Carries the motor of a model flying boat in front of its foam nacelle, and must come out forward, motor attached. Datum: middle of the motor's seat, x forward, z up, mm.

- Motor: base 25.6 across, four M3 threads 3.5 deep, on a cross of 16 and 19 turned 45°. Three 3 mm leads pass aft side by side near z -24.5.
- Nacelle starts at x -3: 36.6 wide outside, 27.6 inside; floor z -31 (underside -37), tailplane z -3.7 to 2.3, its front edge notched 3 deep and 21 wide for the heads of the lower motor screws.
- Side screws, 2 x 8, at x -10 and -23, z -15; heads seat 15.3 from the centreline.
- The motor's upper half stands above the tailplane and needs a fairing behind it.
- Loads: 7 N pull, 0.12 N m peak torque, base at about 65 °C.
- Sun and water; 100 a year.

At 65 °C and in the sun PETG has little margin, so I print it in ASA, which softens near 100 °C.

The plate is 3 mm thick, so M3 x 6 screws reach 3 mm into the motor's 3.5 mm threads. A 10 mm square window passes the three leads.

Two cheeks, 26 mm long and 1.6 mm thick, slide into the nacelle with 0.1 mm of play at each side and 0.15 mm above and below; their outer ends are chamfered to lead in. A rib on each is 6.5 mm deep, and the side screws enter it by 6.4 mm.

Above the tailplane a hollow half dome, 40 mm long, fairs the motor. Two 3.4 mm holes in it let a key reach the upper motor screws.

It is printed on the motor's seat, so the seat is flat and the cheeks grow upright. The pull then acts across the layers, with 7 / 145 = 0.05 MPa and, from its 17 mm lever, about 0.3 MPa more; both are small for ASA.

CAD program (OpenSCAD, mm):

```openscad
// Motor mount.

$fn = 96;

SHEET = 6;
THIN_SHEET = 3;  // the same foam, for the nacelle's curved sides
PLY = 1.5;
GLUE = 0.1;  // play at each side of the cheeks; no glue goes in it, so that the mount comes out
NACELLE_HALF = 18.3;
FLOOR_Z = -37;
STAB_TOP = 2.3;
MOUNT_T = 3;
MOUNT_HOLE = 7;
MOUNT_WINDOW = 10;
MOUNT_WINDOW_Z = -24.5;
COWL_L = 40;
COWL_WALL = 1.6;
KEY_HOLE = 3.4;  // lets a hex key through the cowl to the motor's upper screws
// the mount's cheeks slide into the nacelle; a rib on each takes two screws
CHEEK_L = 26;
CHEEK_T = 1.6;
CHEEK_PLAY = 0.15;
CHEEK_RIB = [6.5, 6];
CHEEK_CHAMFER = 0.6;
MOUNT_SCREW_X = [-10, -23];
MOUNT_SCREW_Z = -15;
PILOT_D = 1.6;
MOTOR_CROSS = [16, 19];
MOTOR_TURN = 45;
eps = 0.01;

FLOOR_TOP = FLOOR_Z + SHEET;
STAB_UNDER = STAB_TOP - SHEET;
LINER_Y = NACELLE_HALF - THIN_SHEET;
MOUNT_HOLES = [for (k = [0:3]) MOTOR_CROSS[k % 2] / 2 * [cos(MOTOR_TURN + 90 * k), sin(MOTOR_TURN + 90 * k)]];

// extrudes a YZ profile along +x, from x
module along_x(x, length) {
    translate([x, 0, 0])
        rotate([90, 0, 90])
            linear_extrude(length)
                children();
}

module plate() {
    along_x(-MOUNT_T, MOUNT_T)
        difference() {
            union() {
                circle(NACELLE_HALF);
                translate([-NACELLE_HALF, FLOOR_Z])
                    square([2 * NACELLE_HALF, -FLOOR_Z]);
            }
            circle(MOUNT_HOLE / 2);
            for (p = MOUNT_HOLES)  // the 2212 motor's four M3
                translate(p)
                    circle(1.7);
            translate([0, MOUNT_WINDOW_Z])
                square(MOUNT_WINDOW, center = true);
        }
}

// half an ellipsoid, lengthened by root at its wide end
module dome(inset, root) {
    length = COWL_L - inset;
    radius = NACELLE_HALF - inset;
    translate([-MOUNT_T, 0, 0])
        rotate([0, -90, 0])
            rotate_extrude()
                polygon(concat(
                    [[0, -root], [radius, -root]],
                    [for (a = [0:2:90]) [radius * cos(a), length * sin(a)]]
                ));
}

module cowl() {
    difference() {
        intersection() {
            dome(0.05, eps);
            translate([-MOUNT_T - COWL_L, -NACELLE_HALF, STAB_TOP])
                cube([MOUNT_T + COWL_L, 2 * NACELLE_HALF, NACELLE_HALF]);
        }
        dome(COWL_WALL, 2 * eps);
        along_x(-1.5 * COWL_L, COWL_L)
            for (k = [0, 1])
                translate(MOUNT_HOLES[k])
                    circle(KEY_HOLE / 2);
    }
}

// a bar behind the plate, with its outer rear edge chamfered
module cheek_bar(width, height, z) {
    y = LINER_Y - PLY - GLUE;
    end = -MOUNT_T - CHEEK_L;
    translate([0, 0, z])
        linear_extrude(height, center = true)
            polygon([
                [-MOUNT_T + eps, y - width],
                [-MOUNT_T + eps, y],
                [end + CHEEK_CHAMFER, y],
                [end, y - CHEEK_CHAMFER],
                [end, y - width]
            ]);
}

module cheeks() {
    difference() {
        for (side = [0, 1])
            mirror([0, side, 0]) {
                cheek_bar(CHEEK_T, STAB_UNDER - FLOOR_TOP - 2 * CHEEK_PLAY, (FLOOR_TOP + STAB_UNDER) / 2);
                cheek_bar(CHEEK_RIB[0], CHEEK_RIB[1], MOUNT_SCREW_Z);
            }
        for (x = MOUNT_SCREW_X)
            translate([x, 0, MOUNT_SCREW_Z])
                rotate([90, 0, 0])
                    cylinder(h = 2 * NACELLE_HALF, d = PILOT_D, center = true);
    }
}

union() {
    plate();
    cowl();
    cheeks();
}
```
